A robot's battery pokes up through a hatch in the base plate. Something has to hold it from above and carry two small devices. Datum: the battery's middle, on top of the plate.

The pack is 130 mm square, weighs 4.6 kg and tops out 110.2 mm up. A 6 mm foam pad on it should be squeezed to 4 mm. Its plug stands on top, 47 to 59 mm to the left and 46 to 62 mm back, 9 mm tall, and must stay reachable from the left. M5 studs rise from the plate 30 mm either side and 79 mm ahead and behind.

A router (holes 68 mm apart, centred 30 mm ahead) and an inertial sensor (holes 46 mm apart, 23 mm behind) ride on top, on M3 standoffs. The robot's cover is 160 mm up; the router is 22 mm tall.

When the robot is turned over for service, the pack rests here: 45 N, three times that in a knock. 800 a year.

The pack needs a lid, two legs and two feet, which is one strip folded into a hat. I use 1.9 mm 5052 aluminium, laser-cut and folded.

The legs stand 132 mm apart inside, 1 mm clear of the pack on each side. The top's underside lies 114.2 mm up, which squeezes the foam to its 4 mm.

The strip is 90 mm wide, so it ends 45 mm from the middle. The plug begins at 47 mm and is taller than the gap under the lid; a wider strip would run into it. The open sides also leave it in reach from the left.

A knock of 135 N in the middle of the lid bends it with 135 x 132/4 = 4.5 N m, about 82 MPa, under half the yield stress.

The feet have 5.5 mm holes for the studs. Four 4.2 mm holes in the lid take clinched standoffs for the router and the sensor, as the sheet is too thin to tap.

The part in build123d (millimetres):

```python
"""Battery guard. The battery's middle, on top of the plate, lies at (0, -8, 103.04); ahead is -y, left is +x and up is +z."""

from build123d import *

SHEET = 1.9
PLATE = 2.28
THICK = 3.04
CLEAR = {2.5: 2.9, 3: 3.4, 4: 4.5, 5: 5.5, 6: 6.6}  # ISO 273 clearance holes
STANDOFF = {2.5: 4.2, 3: 4.2, 4: 7.1}  # self-clinching standoffs: barrel
CASTER_H = 100
BASE_Z = CASTER_H
BASE_TOP = BASE_Z + THICK
BATTERY = (130, 130, 140)
BATTERY_Y = -8
BATTERY_PLAY = 1
PAN_Z = 67
FOAM_GAP = 4
BATTERY_Z = PAN_Z + PLATE + FOAM_GAP
GUARD_W = 90
BATTERY_FLANGE = 88
GUARD_TOP = BATTERY_Z + BATTERY[2] + FOAM_GAP + SHEET
GUARD_STUDS, PAN_SCREWS = ([(s * x, BATTERY_Y + t * y) for s in (1, -1) for t in (1, -1)] for x, y in ((30, 79), (80, 50)))
ROUTER_Y, ROUTER, IMU_Y, IMU, EAR = -38, (58, 58, 22), 15, (36, 30, 12), 5
GUARD_POSTS = [(s * (w / 2 + EAR), y) for y, w in ((ROUTER_Y, ROUTER[0]), (IMU_Y, IMU[0])) for s in (1, -1)]


def folded(t, *corners):
    """Section of a sheet that lies to the left of the line through the corners, bent with an inside radius of t."""
    line = [Vector(*c) for c in corners]
    ways = [(b - a).normalized() for a, b in zip(line, line[1:])]
    left = [Vector(-w.Y, w.X) for w in ways]
    other = [p + (a + b) * (t / (1 + a.dot(b))) for p, a, b in zip(line, left[:1] + left, left + left[-1:])]
    with BuildSketch() as section:
        add(Face(Wire.make_polygon(line + other[::-1])))
        for p, q, a, b in zip(line[1:], other[1:], ways, ways[1:]):
            outer, inner = (p, q) if a.cross(b).Z > 0 else (q, p)
            fillet(section.vertices().sort_by_distance(inner)[0], t)
            fillet(section.vertices().sort_by_distance(outer)[0], 2 * t)
    return section.sketch


def across(section, x0, x1):
    """Extrudes a section in y and z from x0 to x1."""
    with BuildPart() as prism:
        extrude(Plane.YZ.offset(x0) * section, amount=x1 - x0, dir=(1, 0, 0))
    return prism.part


y, z = BATTERY[1] / 2 + BATTERY_PLAY, BASE_TOP
with BuildPart() as guard:
    with Locations((0, BATTERY_Y)):
        add(across(folded(SHEET, (-BATTERY_FLANGE, z), (-y, z), (-y, GUARD_TOP - SHEET), (y, GUARD_TOP - SHEET), (y, z), (BATTERY_FLANGE, z)), -GUARD_W / 2, GUARD_W / 2))
    for d, places in ((CLEAR[5], GUARD_STUDS), (STANDOFF[3], GUARD_POSTS)):
        with Locations(*places):
            Hole(d / 2)

result = guard.part
```
